A slim pipetting channel strips its used tip with a sleeve that slides down round the nozzle. This piece links the sleeve to a push rod beside it.

Datum: the nozzle's axis at the cylinder block's flat underside; z up.

- Sleeve: spigot 7.52 mm in diameter and 6 long, its shoulder at z = -23.
- Rod: parallel axis at x = 22, 5 mm shank with an M4 thread 8 long. The shank ends at z = 0 when the rod is up.
- Motion: 5 mm down and back. A spring lifts the rod, and this piece must stop against the block.
- Push on the rod: 75 N at most.
- The channel is 18 mm thick, with another beside it.
- Needed: 240 a year.

The push arrives 22 mm beside the sleeve, so the piece is a short bending arm. I mill it in one from 6061: a plate 33 x 11 mm and 6 thick, with a boss at the rod's end. The weakest section is across the sleeve's bore, where 3.5 x 6 mm of plate is left, with a modulus of 3.5 x 6 x 6 / 6 = 21 mm³. If the sleeve takes the whole moment, 75 N at 22 mm gives 75 x 22 / 21 = 79 MPa there. The sleeve's press fit, 0.04 mm tight, stretches the same section. The sleeve is aluminium too, with a 6.16 mm bore, and gives way as well: by Lamé's ring factors, 2.74 for the 11 mm plate and 5.15 for the sleeve, the pressure is 69000 x 0.04 / (7.5 x 7.89) = 47 MPa and the pull at the bore 2.74 times that, 128 MPa. Together that is 207 MPa at most, under the 275 MPa or so at which this alloy yields in the T6 temper. The boss, round its thread, sees 75 x 22 / 60 = 28 MPa at most.

The sleeve's spigot presses into a 7.48 mm bore through the full 6 mm, with 1.8 mm of wall beside it. At 11 mm wide the plate stays well inside the 18 mm channel.

The boss is 8 x 8 mm and 17 high, so it fills the gap from plate to block. Its top does two jobs: the rod's shank seats on it, and it meets the block as the upper stop. A separate spacer would add a piece and a tolerance. The M4 thread is blind and 9.2 mm deep, for the rod's 8. Black anodising finishes it.

CAD program (build123d, mm):

```python
"""Slim yoke. The block's underside, z = 0 in the brief, is at z = 85 here."""

import math
from build123d import *

PRESS = -0.02
LEAD_IN = 0.3  # the chamfer at a reamed hole's mouth
PITCH = {2: 0.4, 2.5: 0.45, 3: 0.5, 4: 0.7, 5: 0.8, 6: 1, 8: 1.25, 10: 1, 16: 1.5}  # M10 and M16 are fine threads
SLEEVE_SPIGOT = 7.52
YOKE_Z = (62, 68)
BLOCK_Z = (85, 141.5)
ROD_THREAD = (4, 8)
SLIM_ROD_X = 22
UP = (0, 0, 1)
DOWN = (0, 0, -1)
RIGHT = (1, 0, 0)
REAR = (0, 1, 0)
CUT = Mode.SUBTRACT


def level(z):
    """Sketch in x and y; extrudes upward."""
    return Plane.XY.offset(z)


def at(point, z=UP, x=None):
    """A place whose z, and x, point the given ways."""
    return Plane(point, x_dir=x or (REAR if abs(Vector(z).X) > 0.5 else RIGHT), z_dir=z).location


def contour(corners):
    """The face inside the corners (u, v), each with a radius if it has a third number."""
    edges, ends = [], []
    for k, (u, v, *radius) in enumerate(corners):
        here = Vector(u, v)
        if not any(radius):
            ends.append((here, here))
            continue
        back, on = [(Vector(*corners[n % len(corners)][:2]) - here).normalized() for n in (k - 1, k + 1)]
        half = math.acos(back.dot(on)) / 2
        reach = radius[0] / math.tan(half)
        ends.append((here + back * reach, here + on * reach))
        edges.append(Edge.make_three_point_arc(ends[-1][0], here + (back + on).normalized() * radius[0] * (1 / math.sin(half) - 1), ends[-1][1]))
    edges += [Edge.make_line(a[1], b[0]) for a, b in zip(ends, ends[1:] + ends[:1]) if (a[1] - b[0]).length > 1e-6]
    face = Face(Wire(edges))
    return face if face.normal_at().Z > 0 else -face


def outline(corners, mode=Mode.ADD):
    add(contour(corners), mode=mode)


def span(u0, u1, v0, v1, radius=0, mode=Mode.ADD):
    outline([(u0, v0, radius), (u1, v0, radius), (u1, v1, radius), (u0, v1, radius)], mode)


def turned(profile):
    """A body of revolution about z from corners (radius, z)."""
    return Solid.revolve(Plane.XZ * contour(profile), 360, Axis.Z)


def sink_holes(points, way, steps):
    """Holes of the section (diameter, depth), ... from each point along the way."""
    tool = turned([(0, steps[0][1]), *[(d / 2, deep) for d, deep in steps], *[(0, steps[-1][1])] * bool(steps[-1][0])])
    with Locations(*[at(tuple(p), tuple(way)) for p in points]):
        add(tool, mode=CUT)


def drill_point(d, deep):
    return [(d, deep), (0, deep + 0.3 * d)]


def ream(points, way, d, deep, blind=False, lead=LEAD_IN):
    """A fitting hole with a lead-in."""
    sink_holes(points, way, [(d + 2 * lead, 0), (d, lead), (d, deep), *([(d - 0.2, deep), *drill_point(d - 0.2, deep + 0.6)] if blind else [])])


def tap(points, way, d, deep, blind=False):
    """A thread at its major diameter; a blind one has the tap drill's hole beyond it."""
    core = d - PITCH[d]
    sink_holes(points, way, [(d, 0), (d, deep), *([(core, deep), *drill_point(core, deep + 1.5 * PITCH[d] + 0.2)] if blind else [])])


def yoke(corners, boss, nozzles, rods):
    with BuildPart() as plate:
        with BuildSketch(level(YOKE_Z[0])):
            outline(corners)
        extrude(amount=YOKE_Z[1] - YOKE_Z[0])
        with BuildSketch(level(YOKE_Z[1])):  # stops against the cylinder block
            span(*boss, 3)
        extrude(amount=BLOCK_Z[0] - YOKE_Z[1])
        ream([(*p, YOKE_Z[0]) for p in nozzles], UP, SLEEVE_SPIGOT + 2 * PRESS, YOKE_Z[1] - YOKE_Z[0], lead=0.2)
        tap([(*p, BLOCK_Z[0]) for p in rods], DOWN, ROD_THREAD[0], ROD_THREAD[1] + 1.2, blind=True)
    return plate.part


half = 5.5

result = yoke([(-half, -half, 5), (SLIM_ROD_X + half, -half, 3), (SLIM_ROD_X + half, half, 3), (-half, half, 5)], (SLIM_ROD_X - 4, SLIM_ROD_X + 4, -4, 4), [(0, 0)], [(SLIM_ROD_X, 0)])
```
